- Closes the left half of the tail of a trolley-carrying robot, from its side round to the centre line, where it meets the right half. 30 a year.
- Datum: tower's back x = 0, centre line y = 0, floor z = 0.
- A 6.35 mm frame plate, top at z = 198.2, lies inside and carries the skirt. Outer line: y = −201.9 to x = 1283, a 45° corner to (1345, −139.9), then straight across.
- The moving deck's skirt ends at x = 1258 and must not touch.
- A safety scanner at x = 1277, y = 0 looks out at z = 141.4. It needs at least 65° to each side of straight back.
- A light diffuser, 15 mm high, lower edge z = 172, reaches to y = −180.
- Floor sills reach 10 mm.
- Painted, visible, knocked now and then.

The outline is given, so the work lies in the edges and the two openings. It is 1.9 mm DC01, laser cut flat and folded twice by 45° at 2 mm inside radius.

The side starts at x = 1261, 3 mm behind the moving skirt. The lower edge is at z = 31, well over the sills; the upper one ends level with the frame plate, which is welded in and stiffens it.

The scanner's slot runs from z = 131 to 155, with at least 10 mm above and below the beam. It goes round the corner to y = −166, which opens about 76° to the side. The light's slot is 15.6 mm high, from z = 171.7 to 187.3, for 0.3 mm above and below the diffuser and 0.4 mm at its end, as cut. Paint of about 0.08 mm on each edge leaves at least 0.22 mm; a slot of 15.2 mm would keep only 0.02 mm, too little for the diffuser to go in. The right half's designer is asked for the same slot.

Between the slots remains a strip of 17 mm, the weak place in a knock. Across both halves it is free over 354 mm, and its section modulus is 17 × 1.9² / 6 = 10 mm³; at a yield of 200 MPa, about 50 N in the middle would bend it for good. That is too little. So a rib of 6.35 mm S355 plate, 6 mm deep, is cut to the skirt's inside line and welded behind the strip from z = 160 to 166.4, in one piece across both halves to y = ±175. It comes with this half, and the right half is laid against it. With the rib, the section modulus at the strip's outer face is 127 mm³. The sheet beyond the rib's ends is thin, so they count as hinged: the strip then bears 4 × 127 × 200 / 354, about 290 N, and the scanner's slot stays open. At the centre line the halves are welded and ground flush before painting.

CAD program (CadQuery, mm):

```python
"""Left tail skirt."""

from math import radians, sqrt, tan
import cadquery as cq

T2 = 1.9
T5 = 4.76
T6 = 6.35
BEND_R = 2  # inside radius of the covers' bends
SCAN_SLOT_H = 24
LIGHT_H = 15
TAIL_X = 1345
TAIL_CUT = 62
DECK_Z = 203
BEAM_Y = 200
DECK_Y, DECK_UNDER = BEAM_Y + T2, DECK_Z - T5
SKIRT_END_X = 1261
TAIL_SKIRT_Z = 31
TAIL_LIGHT_Z, TAIL_LIGHT_Y, TAIL_SLOT_Z, TAIL_SLOT_Y = 172, 180, 131, 166
TAIL_RIB_Z, TAIL_RIB_Y, TAIL_RIB_DEEP = 160, 176, 6


def both(points):
    """An outline that is symmetric about its x axis, from the half with positive y."""
    return [(x, -y) for x, y in points] + points[::-1]


def tail_line(inset, start_y=None, start_x=None):
    """The tail's outline at an inset, from a point on its side (start_x) or on its cut corner (start_y)."""
    slide = inset * tan(radians(22.5))
    corners = [(TAIL_X - TAIL_CUT - slide, DECK_Y - inset), (TAIL_X - inset, DECK_Y - TAIL_CUT - slide)]
    if start_x:
        half = [(start_x, DECK_Y - inset), *corners]
    else:
        half = [(TAIL_X - TAIL_CUT + DECK_Y - start_y - inset / sqrt(2), start_y - inset / sqrt(2)), corners[1]]
    return both(half)


def tail_band(inset, outset, start_y, z, height):
    """A band along the tail between two insets, with ends square to the cut corners."""
    points = tail_line(inset, start_y) + tail_line(outset, start_y)[::-1]
    return cq.Workplane("XY", origin=(0, 0, z)).polyline(points).close().extrude(height)


def tail_block(inset, radius):
    """The left half of the tail, solid, with its folds rounded."""
    points = tail_line(inset, start_x=SKIRT_END_X)[:3] + [(TAIL_X - inset, 0), (SKIRT_END_X, 0)]
    return (
        cq.Workplane("XY", origin=(0, 0, TAIL_SKIRT_Z))
        .polyline(points)
        .close()
        .extrude(DECK_UNDER - TAIL_SKIRT_Z)
        .edges("|Z")
        .filter(lambda e: e.Center().x > SKIRT_END_X + 1 and e.Center().y < -1)
        .fillet(radius)
    )


def tail_skirt():  # in two halves, with a ground weld on the centre line
    skirt = tail_block(0, BEND_R + T2).cut(tail_block(T2, BEND_R))
    for half, z, height in ((TAIL_LIGHT_Y + 0.3, TAIL_LIGHT_Z - 0.3, LIGHT_H + 0.6), (TAIL_SLOT_Y, TAIL_SLOT_Z, SCAN_SLOT_H)):  # the diffuser's gap has room for paint
        skirt = skirt.cut(tail_band(-1, T2 + 1, half, z, height))
    return skirt


def make_left_tail_skirt():
    """It carries the S355 rib that stiffens the strip between the slots of both halves."""
    rib = (
        tail_band(T2, T2 + TAIL_RIB_DEEP, TAIL_RIB_Y, TAIL_RIB_Z, T6)
        .edges("|Z")
        .edges(">X")
        .chamfer(2)  # clears the inside of the folds
    )
    return tail_skirt().union(rib)


result = make_left_tail_skirt()
```
